- Carries the lower end of the cylinder that leans a drilling mast sideways.
- Datum: the cylinder's pin, x inward to the mast's centre, z up along the mast.
- Two fork plates hold the pin. They are 25 mm thick and 130 mm wide at the root, and take a cylinder eye 34 mm wide between them. They reach inward to x = 175. The eye needs the space up to x = 45. The cylinder's barrel, 115 mm across, begins at z = 75 and swings up to 2.4° inward.
- Support: a steel plate 20 mm thick, with its side edge at x = 255 and its lower edge at z = 215.
- A slewing ring on that plate begins at z = 690.
- Depth free in front of the plate: 85 mm.
- Load: 302 kN pushing or 211 kN pulling at the pin, nearly parallel to z.
- Outdoors. 40 a year.

The load runs alongside the support and not over it, so the part is a cantilever in its own plane. A flat plate does this well. It is flame cut from 35 mm S355, a thickness that also spaces the fork plates: welded to its two faces, they leave 0.5 mm each side of the eye.

The tip ends at x = 65, clear of the eye and, by 4 mm, of the barrel at its full swing, and is 156 mm deep. That gives each fork plate 110 mm of lap and 13 mm above and below for the weld.

From there the plate deepens toward the root, as the moment grows. It laps the support up to z = 565, below the slewing ring, for long welds. The section through the support's corner is about 224 mm long. With 302 kN at a lever of 244 mm it bends by about 250 MPa, and the force along it adds 34 MPa. That stays below yield, but only by about a sixth.

CAD program (CadQuery, mm):

```python
"""Lean arm, drawn in the mast's measures and not from the pin: x runs outward from the mast's centre and y up from its foot.
The cylinder's pin is at LEAN_FOOT, and the face on the support is z = 0."""

import cadquery as cq

EDGE_BREAK = 0.3  # on the cut edges that a hand meets
LEAN_FOOT = (420, 1495)
FORK_GAP = 35
FORK_ROOT = (65, 175)

(near, far), z = (LEAN_FOOT[0] - run for run in FORK_ROOT), LEAN_FOOT[1]

result = (
    cq.Workplane("XY")
    .polyline([(far - 10, z - 78), (near, z - 78), (near, z + 78), (155, 2060), (40, 2060), (40, 1720)])
    .close()
    .extrude(FORK_GAP)
    .edges("|Z")
    .fillet(10)
    .faces("|Z")
    .edges()
    .chamfer(EDGE_BREAK)
)
```
